We need 20,000 a year of the middle upright for a two-column chest of drawers. It carries drawer rails on both faces and props up the top.

Heights are from the bottom panel's upper face, depths from the uprights' front line. The panel below has 4.5 mm through holes, countersunk underneath for 4 x 40 mm screws, at 70 and 312 mm, and 7.8 mm dowel holes at 102 and 280 mm. The top rests at 785 mm, with 5 mm holes 12 mm deep at 70 and 312 mm and 7.8 mm dowel holes at 102 and 280 mm.

The rails' backs stand 15 mm apart. Both columns hang level, with screw lines at 24, 224, 424 and 624 mm. Every rail offers holes at 37, 53, 149, 165, 293 and 325 mm for 6.3 x 13 mm screws, and needs three. An open drawer loads its rail with 160 N near the front. The back panel begins at 382 mm. Indoor use.

Rails hang at the same height on both faces, and their screws go about 12 mm into a board that the rails limit to 15 mm. Two screws on one line would meet. So the right face uses the rail holes at 37, 165 and 293 mm, and the left face those at 53, 149 and 325 mm. The nearest pair is then 16 mm apart, which leaves 9.7 mm between the 6.3 mm threads. Each hole is 5 mm wide and 12 mm deep, blind, so each face shows only its own.

The board is MDF, 785 x 382 mm, sawn, bored and painted white. Cams in 15 mm bores, 34 mm below the upper end, draw it to the top and can be undone. The lower end has 2.8 mm pilots, 30 mm deep, for screws from underneath, where they don't show. Both ends have 8 mm dowel holes, 22 mm deep, to locate the board and carry shear.

CAD program (FreeCAD, mm):

```python
"""Divider, with its right face on z = 0. Heights run along y, and the bottom panel's upper face is at y = 15, so y is 15 more than the brief's heights."""

import FreeCAD as App
import Part
from FreeCAD import Vector

DEPTH = 400
BOARD = 15
THIN = 3  # back and drawer bottoms
ROWS, PITCH = 4, 200
SIDE_H, SIDE_D = ROWS * PITCH, DEPTH - BOARD - THIN
CAM_Y, DOWEL_Y = (70, SIDE_D - 70), (102, SIDE_D - 102)  # behind the front edges
RUNNER_H = 24
RUNNER_UNDER = 3
RAIL_HOLES, SPARE_HOLES = (37, 165, 293), (53, 149, 325)  # 32 mm cabinet system; the spare set serves the divider's left face
BOX_UP = 30  # box above the front's lower edge
CAM_D, CAM_BACK = 15, 34  # cam fitting 15 with bolt 34
CAM_H = 12
CAM_BORE = (CAM_D, CAM_H + 0.2)
CROSS_BORE = (8, CAM_BACK)
DOWEL_D = 8
DOWEL_EDGE = (DOWEL_D, 22)
SYSTEM_HOLE = (5, 12)  # Euro screws 6.3 x 13
PANEL_PILOT = (2.8, 30)


def row(depths, height, z):
    return [Vector(d, height, z) for d in depths]


def rail_holes(depths, z):
    return [p for k in range(ROWS) for p in row(depths, k * PITCH + BOX_UP - RUNNER_UNDER + RUNNER_H / 2, z)]


def bores(points, size, direction):
    diameter, depth = size
    return [Part.makeCylinder(diameter / 2, depth, p, direction) for p in points]


divider = Part.makeBox(SIDE_D, SIDE_H - BOARD, BOARD, Vector(0, BOARD, -BOARD))

# the joint with the top
divider = divider.cut(
    bores(row(CAM_Y, SIDE_H - CAM_BACK, 0), CAM_BORE, Vector(0, 0, -1))
    + bores(row(CAM_Y, SIDE_H, -BOARD / 2), CROSS_BORE, Vector(0, -1, 0))
    + bores(row(DOWEL_Y, SIDE_H, -BOARD / 2), DOWEL_EDGE, Vector(0, -1, 0))
)

# the lower edge
divider = divider.cut(
    bores(row(CAM_Y, BOARD, -BOARD / 2), PANEL_PILOT, Vector(0, 1, 0))
    + bores(row(DOWEL_Y, BOARD, -BOARD / 2), DOWEL_EDGE, Vector(0, 1, 0))
)

# the runners on both faces
divider = divider.cut(
    bores(rail_holes(RAIL_HOLES, 0), SYSTEM_HOLE, Vector(0, 0, -1))
    + bores(rail_holes(SPARE_HOLES, -BOARD), SYSTEM_HOLE, Vector(0, 0, 1))
)

result = divider
Part.show(result)
```
